On the right of a small four-rotor aircraft, one lengthwise member carries two motors, two legs, a lamp and the ends of a guard rail. All its clamps have 12 mm bores. Taking x = 0 midway between the rotors, x aft, 2.5 mm pins enter from the top at x ±60 (the frame's crossings) and at ±145 and ±185 (motors). They enter from below at ±370 (rail), and at ±326 and ±356 (legs), these last 5° outboard of the bottom.

A lamp body covers x −399 to −377, with a rubber bumper plugged in ahead of it; the rearmost clamp ends at x 374. A nylon shell over the craft is screwed to the motors' clamps and steadies them up and down. Each rotor lifts 30 N at x ±165. A wall may push the rail ends 12 mm sideways, or put 700 N along the axis through the bumper. Six a year are wanted.

Everything clamps to a 12 mm round, so this is a sawn length of 7075-T6 tube, 776 mm long, from x −400 to 376. The wall is 0.8 mm.

Lift gives 30 × 105 = 3,150 N mm at the crossing, about 55 MPa with the pin hole taken out. The sideways push is harder. Held at x 60, the tube resists with about 3.2 N/mm at x 370, so 12 mm means 38 N and 160 MPa. The bumper's 700 N adds only some 27 MPa. 7075 yields near 500 MPa, so there is room for the stress rise round the holes.

The bumper's push also loads the tube as a strut. Free for the 340 mm from the crossing to its front end, it would buckle at π²EI / (4 × 340²), about 680 N, which is too little. But the rail steadies that end sideways, and the shell props the tube up and down at x −185. With 215 mm left free ahead of that prop, it takes about 1,200 N. So the tube must not meet a wall with the shell off.

Those holes are 2.55 mm, 0.05 free on the pins, and go through the near wall only, which leaves the far side whole. They are drilled in a jig, because they set the position and the tilt of every station. The legs' 5° makes this tube right-handed. Black anodising finishes it.

The part in CadQuery (millimetres):

```python
"""Side tube. The right one; the legs' splay makes it handed.

Here z runs aft from the tube's front end, which is x = -400 on the aircraft; x is up and y inboard.
"""

import math
import cadquery as cq

ROTOR_X, ROTOR_Y = 165, 170
KEY_CLEAR = 2.55
BIG_TUBE = 12
TUBE_WALL = 0.8
SIDE_FRONT = -400
SIDE_REAR = 376
CROSS_X = 60
MOTOR_CLAMP_PITCH = 40
RAIL_R = 172
RAIL_END_ANGLE = 40
UPPER_RAIL_RUN = 114
LEG_X = 341
LEG_SPLAY = 5
FORK_PITCH = 30
SIDES = (-1, 1)


def sin(degrees):
    return math.sin(math.radians(degrees))


def cos(degrees):
    return math.cos(math.radians(degrees))


def rail_point(angle, run=0.0):
    """On the rail's middle line: at that angle round the rotor, then run along the tangent."""
    return (ROTOR_X + RAIL_R * cos(angle) + run * sin(angle), ROTOR_Y + RAIL_R * sin(angle) - run * cos(angle))


UPPER_RAIL_END = rail_point(RAIL_END_ANGLE, UPPER_RAIL_RUN)


def tube(d, length, wall=TUBE_WALL):
    return cq.Workplane("XY").circle(d / 2).circle(d / 2 - wall).extrude(length)


MOTOR_CLAMP_X = [ROTOR_X + c * MOTOR_CLAMP_PITCH / 2 for c in SIDES]
SIDE_KEYS = [(CROSS_X, 0), *[(x, 0) for x in MOTOR_CLAMP_X], *[(LEG_X + c * FORK_PITCH / 2, 180 + LEG_SPLAY) for c in SIDES], (UPPER_RAIL_END[0], 180)]


def tube_hole(d, along, angle):
    """A key's hole through one wall of a tube, from its axis outward; x is up."""
    plane = cq.Plane(origin=(0, 0, along), xDir=(0, 0, 1), normal=(cos(angle), sin(angle), 0))
    return cq.Workplane(plane).circle(KEY_CLEAR / 2).extrude(d)


result = tube(BIG_TUBE, SIDE_REAR - SIDE_FRONT)
for x, angle in SIDE_KEYS:
    for a in SIDES:
        result = result.cut(tube_hole(BIG_TUBE, a * x - SIDE_FRONT, angle))
```
